Please draw the narrower of the two sliding tubes on a trombone's tuning slide. Zero is the end of the bow, which your tube butts against; the bow is 15 mm inside at that point. A ferrule bored 16.1 mm holds the first 11 mm of the tube. The fixed sleeve begins at 11 mm, has a reamed 16 mm bore and ends at 72 mm, where the bore starts to narrow.

The slide is pulled out up to 30 mm to tune and must stay well guided and airtight there, on stiff grease. It must never touch the narrowing bore when pushed home. Breath water runs through it. Yearly need: 1,000.

The leg is a plain length of drawn brass tube, ground outside to 15.95 mm. That leaves 0.05 mm in the 16 mm sleeve, a gap that grease can seal, and still enough room for solder in the 16.1 mm ferrule.

Its bore is 15 mm, level with the bow, so the air meets no step at the butt joint. The wall is then 0.475 mm.

The length is 70.5 mm. Pushed home, the tip stops 1.5 mm before the sleeve's bore narrows. Pulled 30 mm, it still has 70.5 - 11 - 30 = 29.5 mm inside the sleeve, nearly two diameters of guidance. The ends are cut square, since one has to butt against the bow.

The model, in CadQuery:

```python
"""Small leg."""

import cadquery as cq

TUBE_WALL = 0.5
JOINT_U = -100
BOW_LEG = 9
BOW_U = -181
SMALL = (16, 17.2, 18.4)
LEG_PLAY = 0.05

LEG_U = BOW_U + BOW_LEG
LEG_L = JOINT_U - 1.5 - LEG_U
d = SMALL[0] - LEG_PLAY
inside = SMALL[0] - 2 * TUBE_WALL
length = LEG_L

result = cq.Workplane("XY").circle(d / 2).circle(inside / 2).extrude(length)
```
